Design the hood of a plate reader. It keeps 1,000 lux of room light and spills off optics that reach 402 mm above the bench. Heights are from the bench; x and y from the centre, front negative.
- It rests on the lower shell's tongue, 385.6 × 520.6 mm outside with R27.8 corners, 1.3 thick, top at height 215.
- M4 threads on the chassis lie inside both side walls at y −130 and 150, height 227.
- A 3 mm thick access door forms the corner right of x 26.5, ahead of y −47 and above height 249, with 1.5 mm gaps, 7 at the hinges. It continues the hood's R145 front curve and is pulled open by its lower edge at x 115.
- Two 8 mm wide hinges, 0.35 N m each, pivot at y −52, height 405.5, x 35 and 141. Their leaves on the hood have holes 18 and 42 mm behind the pivot, 8 below it, for 2.9 mm tapping screws. Their leaves on the door reach 46.5 mm ahead of the pivot.
- Injector tubes may later enter at (−3.5, −49), under a flush cover 6 mm thick on a 1 mm gasket, with M3 screws 28 apart.
- 800 a year.

A large front curve that runs into rounded corners would need welding and filling in sheet metal. I mould it in PC-ABS, 3.5 mm thick with 1° draft.

Light is stopped by overlaps. A ledge runs behind the door's edge, 8 mm wide but for a notch at the left hinge, so a 1.5 mm gap still leaves 6.5 mm of lap. The scoop for the finger breaks this: its back lies 2 to 5 mm behind the door, and if it ended with the ledge at height 257, light from the bench would have a straight path in. The steepest such path starts at the scoop's foot, height 237, passes the door's inner edge 3 mm in at 250.5, and is 8 mm in at 250.5 + 5 × 13.5 / 3 = 273. So the scoop's back leans in to 8 mm and then goes on upright to height 275, 3 mm thick. Its ends run out into the ledge, 0.5 mm behind the door. A rebate covers the lower shell's tongue. The side holes are 6.5 mm for M4 screws, so the tongue sets the hood's height and the screws don't.

The hinge seam can't be lapped in the same way. A gutter 9 mm below the roof catches what runs in and lets it out over the right corner. Dams 2.3 mm high surround the hinge slots. The door's opening is drafted, and reaches x 24.6 at the gutter's floor. If the gutter started at x 24.5, its left end wall would be only 0.2 mm thick for 7 mm of its length, up to 2.5 mm above the floor. The mould wouldn't fill that, and spills would run in through the hole. The gutter starts at x 22, which makes this wall 2.7 mm thick.

Each hinge leaf sits on two bosses 24 mm apart, which take 0.35 / 0.024 = 15 N from friction. A scoop, about 5 mm deep at the door's lower edge, leaves 2 mm behind the 3 mm door. That is too narrow for a fingertip, but it bares the whole edge, and a push from below swings the door up. The port is a recess 7 mm deep, with a 16 mm way through and two threaded inserts. The sprue enters there, under the cover.

The part in CadQuery (millimetres):

```python
"""Upper shell."""

import math
import cadquery as cq

WIDTH, DEPTH, HEIGHT = 390, 525, 410
SEAM = 212
BROW = 145
CORNER = 30
UPPER_DRAFT = 1
WALL, SKIN, THIN = 3.5, 3, 2.5  # shells, doors, small mouldings
LAP, LIP, REVEAL = 3, 1.3, 0.6  # lap joint: height and thickness of its two lips, and the line that it leaves outside
HATCH_X, HATCH_Y, HATCH_Z, HATCH_R, HATCH_DRAFT = 26.5, -47, 249, 14, 0.7  # opening of the access door
LEDGE = 8
LEDGE_END = -101
PIVOT_Y = -52
PIVOT_Z = 405.5
HINGE_XS = (35, 141)
HINGE_SLOT = 9.2
LEAF_DROP = 8
LEAF_HOLES = (18, 42)
GUTTER_W, GUTTER_Z, DAM_H = 18, 401, 2.3  # under the hinge seam
SCOOP_X, SCOOP_R, SCOOP_Z, SCOOP_LEAN = 115, 75, 237, 22
SCOOP_IN, SCOOP_TOP, SCOOP_W = 8, 275, 90  # its back goes on upright behind the door, against light from the bench
PORT_X, PORT_Y, PORT_D, PORT_DEPTH, PORT_PITCH = -3.5, -49, 52, 7, 28  # entry for injector tubes
SHELL_SCREW_YS, SHELL_SCREW_Z, SHELL_HOLE = (-130, 150), 227, 6.5  # wide holes let the hood sit on its seam


def tan(degrees):
    return math.tan(math.radians(degrees))


def block(x, y, z):
    return cq.Workplane("XY", origin=(x[0], y[0], z[0])).box(x[1] - x[0], y[1] - y[0], z[1] - z[0], centered=False)


def holes(points, level, d, depth):
    return cq.Workplane("XY", origin=(0, 0, level)).pushPoints(points).circle(d / 2).extrude(-depth)


def cones(points, level, bottom, top, height):
    """Upright cones that stand on that level; bottom and top are radii."""
    cone = cq.Solid.makeCone(bottom, top, height)
    return cq.Workplane("XY", origin=(0, 0, level)).pushPoints(points).eachpoint(lambda loc: cone.moved(loc))


def trapezoid(width, height):
    """Corners of a drafted wall section that stands on the seam."""
    top = width / 2 - height * tan(UPPER_DRAFT)
    return [(-width / 2, 0), (width / 2, 0), (top, height), (-top, height)]


def upper_body(inset):
    front = (
        cq.Workplane("XZ", origin=(0, DEPTH, SEAM))
        .polyline(trapezoid(WIDTH - 2 * inset, HEIGHT))
        .close()
        .extrude(2 * DEPTH)
    )
    return (
        cq.Workplane("YZ", origin=(-WIDTH, 0, SEAM))
        .polyline(trapezoid(DEPTH - 2 * inset, HEIGHT - SEAM - inset))
        .close()
        .extrude(2 * WIDTH)
        .edges("|X").edges(">Z").edges("<Y")
        .fillet(BROW - inset)
        .intersect(front)
        .edges()
        .filter(lambda e: e.Center().z > SEAM + 1 and (abs(e.Center().x) > 1 or e.Center().y > 0))
        .fillet(CORNER - inset)
    )


def hatch(inset, rear):
    """The corner that the access door takes out of the upper shell."""
    drop = HEIGHT + 20 - HATCH_Z - inset
    spread = drop * tan(HATCH_DRAFT)
    top = cq.Plane(origin=(HATCH_X + inset, HATCH_Y - rear, HEIGHT + 20), xDir=(1, 0, 0), normal=(0, 0, -1))
    return (
        cq.Workplane(top)
        .moveTo(-spread, -spread)
        .rect(250, 280, centered=False)
        .extrude(drop, taper=HATCH_DRAFT)
        .edges("<Z")
        .fillet(HATCH_R - inset)
    )


def scoop(grow):
    """Leans in under the door's edge, then goes on upright behind the door."""
    return (
        cq.Workplane("XY")
        .cylinder(100, SCOOP_R + grow)
        .translate((0, -SCOOP_R, 0))
        .rotate((0, 0, 0), (1, 0, 0), -SCOOP_LEAN)
        .translate((SCOOP_X, -DEPTH / 2 + (SCOOP_Z - SEAM) * tan(UPPER_DRAFT), SCOOP_Z))
        .intersect(tapered((0, WIDTH), (-DEPTH, SCOOP_IN + grow - DEPTH / 2), (SEAM, SCOOP_TOP + 1)))
    )


def tapered(x, y, z):
    """A block that widens upward by its draft."""
    height = z[1] - z[0]
    spread = 2 * height * tan(UPPER_DRAFT)
    top = cq.Plane(origin=((x[0] + x[1]) / 2, (y[0] + y[1]) / 2, z[1]), xDir=(1, 0, 0), normal=(0, 0, -1))
    return (
        cq.Workplane(top)
        .rect(x[1] - x[0] + spread, y[1] - y[0] + spread)
        .extrude(height, taper=UPPER_DRAFT)
    )


drilled = True

outside, middle, inside = upper_body(0), upper_body(1), upper_body(WALL)
opening = hatch(0, 0)
fore, slot, behind = HATCH_Y + 2 - GUTTER_W, HINGE_SLOT / 2, PIVOT_Y + 3.7

# the step that the access door laps, against light
ledge = (
    middle.cut(upper_body(WALL + SKIN))
    .intersect(hatch(-SKIN, -SKIN))
    .cut(block((HINGE_XS[0] - slot, HINGE_XS[0] + slot), (LEDGE_END, fore), (SEAM, HEIGHT)))  # room for the left hinge's leaf
)

# closes the hinge seam from below, and runs out over the right corner
gutter = tapered(
    (HATCH_X - 2 - THIN, WIDTH), (fore - 2, HATCH_Y + 2 + THIN), (GUTTER_Z - THIN, HEIGHT)
).intersect(middle)

trough = tapered((0, WIDTH), (fore + 0.7, 0), (GUTTER_Z, HEIGHT)).intersect(opening)
for x in HINGE_XS:  # each hinge comes up through a slot with a dam round it
    trough = trough.cut(
        block((x - slot - 1.6, x + slot + 1.6), (fore, behind + 1.4), (GUTTER_Z, GUTTER_Z + DAM_H))
    )
for x in HINGE_XS:
    trough = trough.union(
        tapered((x - slot + 0.2, x + slot - 0.2), (fore - 3, behind), (GUTTER_Z - THIN - 1, HEIGHT))
    )

shell = (
    outside.cut(inside)
    .union(ledge)
    .union(gutter)
    .union(scoop(SKIN).intersect(middle))
    .cut(scoop(0))
)

port = [(PORT_X, PORT_Y)]
port_floor = HEIGHT - PORT_DEPTH
shell = shell.union(
    cones(port, port_floor - SKIN, PORT_D / 2 + SKIN - 0.4, PORT_D / 2 + SKIN, PORT_DEPTH + SKIN - 1)
).cut(cones(port, port_floor, PORT_D / 2 - 0.3, PORT_D / 2, PORT_DEPTH))

# the ledge is trimmed to its width, but the scoop's back stands on to its own top, between drafted ends
rise = SCOOP_TOP - SEAM
back = cones([(SCOOP_X, -DEPTH / 2)], SEAM, SCOOP_W / 2 + rise * tan(UPPER_DRAFT), SCOOP_W / 2, rise)
shell = shell.cut(opening.cut(inside)).cut(hatch(LEDGE, GUTTER_W).cut(back)).cut(trough)

# rebate of the lap joint
rebate = (
    cq.Workplane("XY", origin=(0, 0, SEAM))
    .rect(WIDTH - 2 * LIP, DEPTH - 2 * LIP)
    .extrude(LAP)
    .edges("|Z")
    .fillet(CORNER - LIP)
)
shell = shell.cut(rebate).cut(block((-WIDTH, WIDTH), (-DEPTH, DEPTH), (SEAM, SEAM + REVEAL)))

# drafted screw bosses for the hinge leaves
leaf_screws = [(x, PIVOT_Y + y) for x in HINGE_XS for y in LEAF_HOLES]
shell = shell.union(
    cones(leaf_screws, PIVOT_Z - LEAF_DROP, 6.2 / 2, 6.2 / 2 + 10 * tan(1), 10)
).cut(cones(leaf_screws, PIVOT_Z - LEAF_DROP, 2.4 / 2, 2.4 / 2 - 9.3 * tan(0.5), 9.3))

inserts = [(PORT_X - PORT_PITCH / 2, PORT_Y), (PORT_X + PORT_PITCH / 2, PORT_Y)]
shell = shell.union(cones(inserts, port_floor - 1 - 6, 3.9, 4, 6)).cut(holes(inserts, port_floor, 4, 5))

if drilled:
    shell = shell.cut(holes(port, port_floor, 16, SKIN))  # way for the injector tubes
    for side in (-1, 1):
        wall = cq.Plane(
            origin=(side * (WIDTH / 2 - (SHELL_SCREW_Z - SEAM) * tan(UPPER_DRAFT)), 0, SHELL_SCREW_Z),
            xDir=(0, 1, 0),
            normal=(side, 0, tan(UPPER_DRAFT)),
        )
        shell = shell.cut(
            cq.Workplane(wall)
            .workplane(offset=1)
            .pushPoints([(y, 0) for y in SHELL_SCREW_YS])
            .circle(SHELL_HOLE / 2)
            .extrude(-(WALL + 2))
        )

result = shell
```
